- Hollow foot of a table-top robot arm: carries the vertical swing joint and houses its motor and connectors.
- Datum: swing axis at table level; front is −y; mm.
- Table: M14 at (±110, −65) and (±110, 165), with washers of 28; 8 mm pins at (±110, −100) and (±110, 128); M6 jack screws at (±110, 12).
- Joint flange, 236 across, at z = 196: pilot 130; M8 on a 216 circle at −25, 0, 25, 70, 90, 110, 155, 180, 205°; 6 mm dowel at (0, −90).
- Stop bolts M8 at (±86, 108).
- Earth screw M4 in the floor at (−35, 45).
- Conduit block round (0, 202): 46 mm cable way; M5 at (±31, 231); M5 screws pass through at (±31, 173).
- End plates at y = −119 and 241: M5 at (x, z) = (0, 8), (±85, 8), (±89, 95), (±108, 182). A 148 wide tray leaves by the back.
- Load: 670 N m tilting, 540 N m about the axis.
- Indoors, in view. Footprint up to 300 × 400. 400 a year.

The brief wants a stiff hollow body with a wide top and room for bolts beside its foot. At 400 a year, a sand casting in A356 with one core gives this for the price of a pattern.

The section is a vase. The belly is 244 wide, to carry the 236 flange. Its round shoulders leave the top flat for 216, so the flange overhangs by 10 at each side and the M8 screws at 0 and 180° stand on the edge of the flat; the other seven hold the 670 N m alone, with less than 2 kN each. The waist is 180, because a washer on a bolt at 110 reaches in to 96. The feet are 20 thick.

Walls are 5, the floor 6 and the roof 13, which gives the M8 screws 1.6 diameters of thread where they pass right through. The plates' middle screws go into bosses only 20 long, so the thin side walls carry no heavy rib along their length.

Sole, top, feet and both ends are cast with 1° of draft and 2 mm of stock and then milled, and the flange bore is milled from a cored hole of 122. The core runs out at both ends, so the tray slides straight in.

The part in build123d (millimetres):

```python
"""Base."""

import math
from build123d import *

J1_POSE = 90
J1_STOP = 134
PITCH = {3: 0.5, 4: 0.7, 5: 0.8, 6: 1, 8: 1.25, 14: 2}
CLEAR = {3: 3.4, 4: 4.5, 5: 5.5, 6: 6.6, 8: 9, 14: 15.5}
LEAD_IN = 0.5
EDGE_BREAK = 0.4  # on the top edges of the rails, which a hand meets
STOCK = 2
WALL_DRAFT = 1
CAST_FILLET = 3
DOWEL = 6
THREAD = {3: 7, 4: 9.5, 5: 11, 6: 13, 8: 18.5}  # depth of blind threads
BASE_FRONT, BASE_BACK, BASE_HEIGHT = -119, 241, 196
WAIST, WAIST_TOP, FLARE_RADIUS, FLARE, BELLY_RADIUS, SHOULDER_RADIUS = 90, 55, 110, 32, 100, 12
BASE_WALL, BASE_FLOOR, BASE_ROOF, BASE_CORNER, BASE_RIB, BASE_BOSS = 5, 6, 13, 30, 8, 20
RAIL_EDGE, RAIL_SEAT, RAIL_TOP, RAIL_CORNER = 132, 95, 20, 8  # the seat takes an ISO 7089 M14 washer
RAIL_BREAK_FROM = RAIL_SEAT + 6  # where the chamfer round a rail's top runs out
TABLE_BOLTS = [(side * 110, y) for side in (-1, 1) for y in (-65, 165)]
TABLE_DOWELS = [(side * 110, y) for side in (-1, 1) for y in (-100, 128)]
JACK_HOLES = [(side * 110, 12) for side in (-1, 1)]
TABLE_DOWEL, JACK_HOLE = 8, 6
PLATE_SCREWS = [(0, 8)] + [(side * x, z) for side in (-1, 1) for x, z in ((85, 8), (89, 95), (108, 182))]
BASE_BORE, BASE_CORED_BORE = 130, 122
CONDUIT_Y, CONDUIT_WAY = 202, 46  # far enough back for the swinging arm to clear the conduit at its stops
CONDUIT_SEAT_SCREWS = (62, 58)
BASE_EARTH = (-35, 45)
J1_BOLT_CIRCLE, J1_BOLT_ANGLES, J1_DOWEL = 216, (-25, 0, 25, 70, 90, 110, 155, 180, 205), (0, -90)
STOP_BUFFER = 18
J1_STOP_RADIUS = 138
J1_STOP_ANGLE = J1_STOP + 2 * math.degrees(math.asin(STOP_BUFFER / 2 / J1_STOP_RADIUS)) - J1_POSE
UP, DOWN, FLIP = (Align.CENTER, Align.CENTER, Align.MIN), (Align.CENTER, Align.CENTER, Align.MAX), Rot(180, 0, 0)
CUT = Mode.SUBTRACT


def slope(degrees):
    return math.tan(math.radians(degrees))


def polar(radius, degrees, x=0, y=0):
    return x + radius * math.cos(math.radians(degrees)), y + radius * math.sin(math.radians(degrees))


def corners(size, x=0, y=0):
    return [(x + u * size[0] / 2, y + v * size[1] / 2) for u in (-1, 1) for v in (-1, 1)]


def above(z, points):
    """Places for holes and screws that enter a face from above."""
    return [Pos(x, y, z) for x, y in points]


def below(z, points):
    return [Pos(x, y, z) * FLIP for x, y in points]


def runs(circles):
    """The straight runs of a string laid anticlockwise round circles (x, y, radius); a negative radius is a hollow corner."""
    lines = []
    for (ax, ay, ar), (bx, by, br) in zip(circles, circles[1:] + circles[:1]):
        out = math.degrees(math.atan2(by - ay, bx - ax) - math.acos((ar - br) / math.hypot(bx - ax, by - ay)))
        lines.append((polar(ar, out, ax, ay), polar(br, out, bx, by)))
    return lines


def outline(circles, inset=0, z=0):
    """The face inside that string, at height z."""
    lines, edges = runs([(x, y, r - inset) for x, y, r in circles]), []
    for (a, b), (c, _) in zip(lines, lines[1:] + lines[:1]):
        edges += [Edge.make_line(a, b), Edge.make_tangent_arc(b, Vector(b) - Vector(a), c)]
    return Pos(0, 0, z) * Face(Wire(edges))


def box_plan(x0, x1, half_width, radius):
    y = half_width - radius
    return [(x0 + radius, -y, radius), (x1 - radius, -y, radius), (x1 - radius, y, radius), (x0 + radius, y, radius)]


def section(points):
    """The half section (radius, z) of a round piece."""
    return Face(Wire.make_polygon([(r, 0, z) for r, z in points]))


def disc(diameter, z0, z1, mode=Mode.ADD, at=(0, 0)):
    with Locations((*at, min(z0, z1))):
        Cylinder(diameter / 2, abs(z1 - z0), align=UP, mode=mode)


def seat(diameter, depth):
    """A bore with a lead-in, into the face at the present place."""
    r = diameter / 2
    add(Solid.revolve(section([(0, 0), (0, -depth), (r, -depth), (r, -LEAD_IN), (r + LEAD_IN, 0)]), 360, Axis.Z), mode=CUT)


def tapped(size, depth=None):
    """A blind thread, drilled two pitches deeper."""
    depth = depth or THREAD[size]
    Cylinder(size / 2, depth, align=DOWN, mode=CUT)
    Cylinder(tap_drill(size) / 2, depth + 2 * PITCH[size], align=DOWN, mode=CUT)


def tap_drill(size):
    return round(size - PITCH[size] + 0.01, 1)


def bored(diameter, depth):
    Cylinder(diameter / 2, depth, align=DOWN, mode=CUT)


def level_edges(part, z):
    return part.edges().filter_by(Plane.XY).filter_by_position(Axis.Z, z - 0.01, z + 0.01)


J1_BOLT_SPOTS = [polar(J1_BOLT_CIRCLE / 2, angle) for angle in J1_BOLT_ANGLES]
J1_STOP_SPOTS = [polar(J1_STOP_RADIUS, angle) for angle in (J1_STOP_ANGLE, 180 - J1_STOP_ANGLE)]
ROOF_THREADS = {16: [(x, y) for x, y in J1_BOLT_SPOTS if abs(x) > 100], 22: [(x, y) for x, y in J1_BOLT_SPOTS + J1_STOP_SPOTS if abs(x) < 100]}  # blind in the shoulders, else through
CONDUIT_SEAT_SPOTS = corners(CONDUIT_SEAT_SCREWS, y=CONDUIT_Y)
CLAMP_BAR_SPOTS, CONDUIT_SEAT_THREADS = CONDUIT_SEAT_SPOTS[::2], CONDUIT_SEAT_SPOTS[1::2]  # the seat's front screws pass through the roof
BASE_RIBS = [(x, z) for x, z in PLATE_SCREWS if x == 0 or z > BASE_HEIGHT - BASE_CORNER]
BASE_BOSSES = [(x, z) for x, z in PLATE_SCREWS if WAIST_TOP < z < BASE_HEIGHT - BASE_CORNER]
FRONT_END = Plane((0, BASE_FRONT, 0), x_dir=(1, 0, 0), z_dir=(0, -1, 0))
BACK_END = Plane((0, BASE_BACK, 0), x_dir=(-1, 0, 0), z_dir=(0, 1, 0))


def base_section(bottom, top, corner, inset=0):
    """The vase-shaped section: an upright waist that flares into a round belly."""
    with BuildSketch() as vase:
        with BuildLine():
            waist = Polyline((0, bottom), (WAIST - inset, bottom), (WAIST - inset, WAIST_TOP))
            flare = JernArc(waist @ 1, (0, 1), FLARE_RADIUS + inset, -FLARE)
            belly = JernArc(flare @ 1, flare % 1, BELLY_RADIUS - inset, 2 * FLARE)
            Polyline(belly @ 1, (0, (belly @ 1).Y), (0, bottom))
        make_face()
        mirror(about=Plane.YZ)
        Rectangle(4 * WAIST, 2 * top, mode=Mode.INTERSECT)
        fillet(vase.vertices().group_by(Axis.Y)[-1], corner)
    return vase.sketch


def base_pattern():
    """The base's outside as cast, with stock on the top, the sole, the rails and both ends; parted at x = 0."""
    lean, pad = slope(WALL_DRAFT), WAIST + SHOULDER_RADIUS
    rail = [(0, -STOCK - RAIL_EDGE * lean), (RAIL_EDGE, -STOCK), (RAIL_EDGE, RAIL_TOP + STOCK), (0, RAIL_TOP + STOCK + RAIL_EDGE * lean)]
    top = [(0, BASE_HEIGHT - STOCK), (pad + 4 * STOCK, BASE_HEIGHT - STOCK), (pad, BASE_HEIGHT + STOCK), (0, BASE_HEIGHT + STOCK + pad * lean)]
    ends = [(BASE_FRONT - STOCK, -1), (BASE_BACK + STOCK, 1)]
    with BuildPart() as base:
        with BuildSketch(FRONT_END.offset(4 * STOCK)) as end:
            Polygon(*rail, align=None)
            Polygon(*top, align=None)
            mirror(about=Plane.YZ)
            add(base_section(0, BASE_HEIGHT, SHOULDER_RADIUS))
            fillet([v for v in end.vertices() if abs(abs(v.X) - WAIST) < 0.01 and v.Y < WAIST_TOP - 1], 2 * CAST_FILLET)
        extrude(amount=BASE_FRONT - BASE_BACK - 8 * STOCK)
        with BuildSketch():
            wide = RAIL_EDGE + STOCK
            Polygon(*[(-way * x, y + way * (wide - abs(x)) * lean) for y, way in ends for x in (-wide, 0, wide)], align=None)
        extrude(amount=2 * BASE_HEIGHT, both=True, mode=Mode.INTERSECT)
    return base.part


def base_room(ribs):
    """The section of the room in the base, with a rib at each of these places."""
    with BuildSketch() as room:
        add(base_section(BASE_FLOOR, BASE_HEIGHT - BASE_ROOF, BASE_CORNER, BASE_WALL))
        fillet(room.vertices().group_by(Axis.Y)[0], 2 * BASE_RIB)
        smooth = room.vertices()
        with Locations(ribs):
            Circle(BASE_RIB, mode=CUT)
        fillet([v for v in room.vertices() if all(v.distance_to(old) > 0.01 for old in smooth)], CAST_FILLET)
    return room.sketch


def base_core(prints):
    """The room in the base. The plates' screws go into ribs along floor and shoulders, and into short bosses on the thin side walls."""
    with BuildPart() as boss:
        disc(2 * BASE_RIB, -BASE_BOSS, prints + 1)
        fillet(level_edges(boss.part, -BASE_BOSS), 2 * CAST_FILLET)
    with BuildPart() as core:
        extrude(FRONT_END.offset(prints) * base_room(BASE_RIBS), BASE_BACK - BASE_FRONT + 2 * prints, dir=(0, 1, 0))
        with Locations([end.location * Pos(x, z) * Rot(0, 0, 180 * (x < 0)) for end in (FRONT_END, BACK_END) for x, z in BASE_BOSSES]):
            add(boss.part, mode=CUT)
        fillet(core.edges(Select.NEW).filter_by_position(Axis.Y, BASE_FRONT - prints + 1, BASE_BACK + prints - 1), CAST_FILLET)
        disc(BASE_CORED_BORE, BASE_HEIGHT - BASE_ROOF - 1, BASE_HEIGHT + prints)
    return core.part


def base_plan():
    return outline(box_plan(BASE_FRONT, BASE_BACK, RAIL_EDGE + 0.1, RAIL_CORNER)).rotate(Axis.Z, 90)


with BuildPart() as base:
    add(base_pattern())
    add(base_core(BASE_ROOF), mode=CUT)
    extrude(base_plan(), BASE_HEIGHT, mode=Mode.INTERSECT)
    with Locations([(side * (RAIL_SEAT + RAIL_EDGE / 2), (BASE_FRONT + BASE_BACK) / 2, RAIL_TOP) for side in (-1, 1)]):
        Box(RAIL_EDGE, BASE_BACK - BASE_FRONT, 4 * STOCK, align=UP, mode=CUT)
    with BuildPart(mode=CUT):
        extrude(base_plan().translate((0, 0, RAIL_TOP - EDGE_BREAK)), 1)
        extrude(base_plan().translate((0, 0, RAIL_TOP - EDGE_BREAK)), 1, taper=45, mode=CUT)
        Box(2 * RAIL_BREAK_FROM, 3 * BASE_BACK, BASE_HEIGHT, mode=CUT)
    for diameter, spots in ((CLEAR[14], TABLE_BOLTS), (TABLE_DOWEL, TABLE_DOWELS), (JACK_HOLE, JACK_HOLES)):
        with Locations(above(RAIL_TOP, spots)):
            bored(diameter, RAIL_TOP)
    with Locations((0, 0, BASE_HEIGHT)):
        seat(BASE_BORE, BASE_ROOF + 1)
        with Locations((0, CONDUIT_Y)):
            seat(CONDUIT_WAY, BASE_ROOF + 1)
        for depth, spots in ROOF_THREADS.items():
            with Locations(spots):
                tapped(8, depth)
        with Locations(CONDUIT_SEAT_THREADS):
            tapped(5, BASE_ROOF + 2)
        with Locations(CLAMP_BAR_SPOTS):
            bored(CLEAR[5], BASE_ROOF + 1)
        with Locations(J1_DOWEL):
            bored(DOWEL, BASE_ROOF + 1)
    with Locations(below(0, [BASE_EARTH])):
        bored(4, BASE_FLOOR + 1)
    with Locations([end.location * Pos(x, z) for end in (FRONT_END, BACK_END) for x, z in PLATE_SCREWS]):
        tapped(5)

result = base.part
```
